- Carries the two ball bearings of a robot's drive wheel on a fixed axle bolt. With the bolt drawn, wheel, bearings and this part must lift out together.
- Datum: inner rail's face. The outer rail's face is at 94.6 mm.
- Bolt: 9.525 mm steel, clamping both rails towards each other.
- Bearings: 12.7 mm bore, inner ring 18 mm outside, at 52.5 to 60.4 mm and 78.1 to 86.0 mm. The first must be stopped from moving towards the datum.
- A collar of 12.65 mm bore is pressed on beyond the second bearing.
- Sprocket hubs turn round the part between datum and first bearing, with a 20 mm bore.
- Load: chain pull up to 560 N at 23.6 mm, passed through the wheel's hub to the bearings, plus 140 N wheel load at 68 mm.
- Indoor use, knocks. Six a year.

The part has to locate two bearings, fill the gap between the rails and stay put without its bolt. One stepped sleeve does all three.

I start from 15.875 x 3 mm 6061-T6 tube, whose 9.875 mm bore already clears the bolt, so only the journal and the ends are turned. The full diameter runs for 52.3 mm and ends in a shoulder 1.6 mm high against the first inner ring. It clears the turning hubs by 2 mm all round. The journal beyond is 12.68 mm: the bearings slide on, and the collar grips by 0.03 mm.

Overall length is 94.2 mm, which leaves 0.2 mm at each rail for dropping the wheel in. The bolt then closes the rails on it.

Chain pull gives 421 N at the inner rail, so 421 × 56.5 = 23.8 N m at the first bearing. With the wheel load it is about 26 N m, or 206 MPa in the journal alone, below the 275 MPa yield. The steel bolt shares it once the sleeve bends onto it. Chamfers of 1 and 0.5 mm lead the ends in.

CAD program (CadQuery, mm):

```python
"""Axle sleeve. z runs outward from its inner end, which lies 0.2 mm from the inner rail's face."""

import cadquery as cq

TUBE = 25.4
AXLE_TUBE = {"type": "tube", "d": 15.875, "wall": 3}
HALF_W = 330
BAY_IN = 210
BAY_OUT = HALF_W - TUBE
WHEEL_X = 260  # inner face
WHEEL_BEARING_SUNK = 2.5
AXLE_PLAY = 0.2
AXLE_EDGE = 1
JOURNAL_D, JOURNAL_EDGE = 12.68, 0.5
AXLE_SLEEVE_L = BAY_OUT - BAY_IN - 2 * AXLE_PLAY
AXLE_SHOULDER = WHEEL_X + WHEEL_BEARING_SUNK - BAY_IN - AXLE_PLAY

axle = (
    cq.Workplane("XY")
    .circle(AXLE_TUBE["d"] / 2)
    .extrude(AXLE_SHOULDER)
    .faces("<Z")
    .edges()
    .chamfer(AXLE_EDGE)
    .faces(">Z")
    .workplane()
    .circle(JOURNAL_D / 2)
    .extrude(AXLE_SLEEVE_L - AXLE_SHOULDER)
    .faces(">Z")
    .edges()
    .chamfer(JOURNAL_EDGE)
    .faces(">Z")
    .workplane()
    .hole(AXLE_TUBE["d"] - 2 * AXLE_TUBE["wall"])
)

result = axle
```
